Design the shaft that joins gear and propeller in a toy quadcopter's rotor drive. Heights count from the underside of the lower bearing. Two bearings of 4 mm bore occupy 0 to 4 and 24 to 28 mm, with a spacer between their inner rings. A plastic gear sits below, from -5 to -0.5 mm, and must be keyed and carried. The propeller's plastic stem stands on the upper inner ring and ends at 48 mm; its bore can take a flat above 40.5 mm. A 1 mm washer, a 4 mm high M3 lock nut and a spinner with M3 thread follow. The nut must nip the plastic without crushing it. Design lift is 2.7 N, peak torque 0.045 N·m, speed up to 4,900 rpm, outdoors and unsealed. The yearly number is 200,000.

At 200,000 a year the blank is cold headed, since turning a 7 mm head on a 4 mm shank would cut most of the bar into chips. Stainless steel 304 needs no plating in damp grass.

The head carries the gear from below. Above it a 5 mm hexagon keys the gear, and its top face bears on the lower bearing, which is how lift reaches the frame. The shank is ground for the bearings. Peak torque stresses it by only 3.6 MPa (16 x 45 / (π x 4³)), so the bearing bore sets its diameter.

A flat 0.4 mm deep, from 40 mm up, drives the propeller. The shank ends at 47.9 mm, 0.1 mm below the stem's top. The nut squeezes the plastic by that much, then its washer seats on the steel shoulder. An 11 mm M3 stud, its thread rolled, takes washer, nut and spinner. Because the flat drives, one thread direction serves both rotations.

The part in FreeCAD (millimetres):

```python
"""Rotor shaft. The underside of the lower bearing, the brief's zero, lies at z = 128."""

import math
import FreeCAD as App
import Part
from FreeCAD import Vector

BEARING_LEVELS = [128, 152]
GEAR_FOOT = 123
SHAFT_D, SHAFT_FOOT, SHAFT_HEAD, SHAFT_HEXAGON, SHAFT_CHAMFER = 4, 121.5, 7, 5, 0.3
FLAT_FROM = 168
FLAT_DEPTH = 0.4
HUB_NIP = 0.1
STUD_D = 3
STUD_PITCH = 0.5
STUD_LENGTH = 11
HUB_TOP = 176
SHANK_TOP = HUB_TOP - HUB_NIP  # the nut nips the hub by this, with 250 N, and then seats its washer on the shank


def make_rotor_shaft():
    """The gear lies on its head and is keyed by the hexagon. The nut clamps hub, inner rings and spacer against the hexagon's top"""
    r, head, stud, edge = SHAFT_D / 2, SHAFT_HEAD / 2, STUD_D / 2, SHAFT_CHAMFER
    thread, tip, neck = SHANK_TOP + STUD_PITCH, SHANK_TOP + STUD_LENGTH, (STUD_D - 0.65 * STUD_PITCH) / 2

    shaft = Part.makeCone(head - edge, head, edge, Vector(0, 0, SHAFT_FOOT))
    turned = [
        Part.makeCylinder(head, GEAR_FOOT - SHAFT_FOOT - edge, Vector(0, 0, SHAFT_FOOT + edge)),
        Part.makeCylinder(r, SHANK_TOP - edge - GEAR_FOOT, Vector(0, 0, GEAR_FOOT)),
        Part.makeCone(r, r - edge / 3, edge, Vector(0, 0, SHANK_TOP - edge)),
        Part.makeCylinder(neck, thread - SHANK_TOP, Vector(0, 0, SHANK_TOP)),
        Part.makeCylinder(stud, tip - thread, Vector(0, 0, thread)),
    ]

    corner = SHAFT_HEXAGON / 2 / math.cos(math.radians(30))
    points = [Vector(corner * math.cos(math.radians(60 * i)), corner * math.sin(math.radians(60 * i)), GEAR_FOOT) for i in range(6)]
    hexagon = Part.Face(Part.makePolygon(points + points[:1])).extrude(Vector(0, 0, BEARING_LEVELS[0] - GEAR_FOOT))

    shaft = shaft.multiFuse(turned + [hexagon]).removeSplitter()
    flat = Part.makeBox(8, 4 - (r - FLAT_DEPTH), SHANK_TOP - FLAT_FROM, Vector(-4, r - FLAT_DEPTH, FLAT_FROM))
    return shaft.cut(flat).removeSplitter()


result = make_rotor_shaft()
Part.show(result)
```
